When a pool robot's pump stops, dirt must not fall back out of its filter basket. A non-return closure is needed on the basket's inlet.

Datum: middle of a row of four holes in the top of the inlet's roof; Y toward the inlet.

- Holes: 3 mm, at X ±20 and ±60, through a plastic roof 2.4 mm thick.
- Inlet: a slot over X ±83, from Y 3.5 to 21.5.
- Roof: flat over X ±90, from Y −6 to 24.
- Under the holes: 22 mm free below the roof, within reach of the fingers from beneath when the basket is out.
- Flow: about 250 L/min upward through the slot, carrying leaves and pieces 10 mm thick. The closure must open by itself and shut by itself.
- It should go in by hand and be replaceable.
- Chlorinated or salt water, with sand, up to 35 °C.
- 20,000 a year.

A rigid flap would need a hinge that sand could jam. A sheet of silicone bends instead, keeps its spring in pool water and falls shut when the flow ends, so flap, hinge and fastening become one pressed piece.

The sheet is 174 × 28 mm. It overlaps the slot by 4 mm at each end and 2 mm along its free edge, and stays on the flat roof all round. It is 1.2 mm thick. At 250 L/min the water passes the slot at 1.4 m/s, and its dynamic pressure of about 1 kPa on 30 cm² gives some 3 N. Under water the flap weighs only about 0.01 N, so the flow has little to do but bend the sheet. How far it opens is to be tested.

Four pegs hang from it, 3 mm thick to fill the holes. Below the roof each widens to a 4.2 mm barb, tapers to 2 mm over a length of 3 mm and ends in a tail 2 mm thick and 15 mm long. The taper alone is too short to fit by hand: it jams in the hole with its tip still 1 mm inside the roof, which leaves nothing to pull, and a soft peg swells and grips when it is pushed. With the tail, some 14 mm stand out under the roof to pull on. Taper and tail reach 18 mm below the roof, where 22 mm are free, and the tail is cut off once the barb is through. The barbs are soft enough to strip from the mould.

The model, in build123d:

```python
"""Inlet flap. Lifts in the pump's flow, and keeps the dirt in when that stops."""

from build123d import *

UP, DOWN = (0, 0, 1), (0, 0, -1)
INTAKE_W = 170.0
BASKET_WALL = 2.4
INLET_PEGS = (-60, -20, 20, 60)
PEG_TAIL = 15.0  # pulls the barb through the roof, and is then cut off


def turned(profile, at=(0, 0, 0), axis=UP):
    """A solid of revolution through (radius, height) corners."""
    return Plane(at, z_dir=axis).location * Solid.revolve(Face(Wire.make_polygon([(r, 0, z) for r, z in profile])), 360, Axis.Z)


with BuildPart() as flap:
    with BuildSketch():
        with Locations((0, 9.5)):
            RectangleRounded(INTAKE_W + 4, 28, 3)
    extrude(amount=1.2)
    stem = [(0, 0), (1.5, 0), (1.5, BASKET_WALL), (2.1, BASKET_WALL), (1, BASKET_WALL + 3), (1, BASKET_WALL + 3 + PEG_TAIL), (0, BASKET_WALL + 3 + PEG_TAIL)]
    add([turned(stem, (x, 0, 0), DOWN) for x in INLET_PEGS])

result = flap.part
```
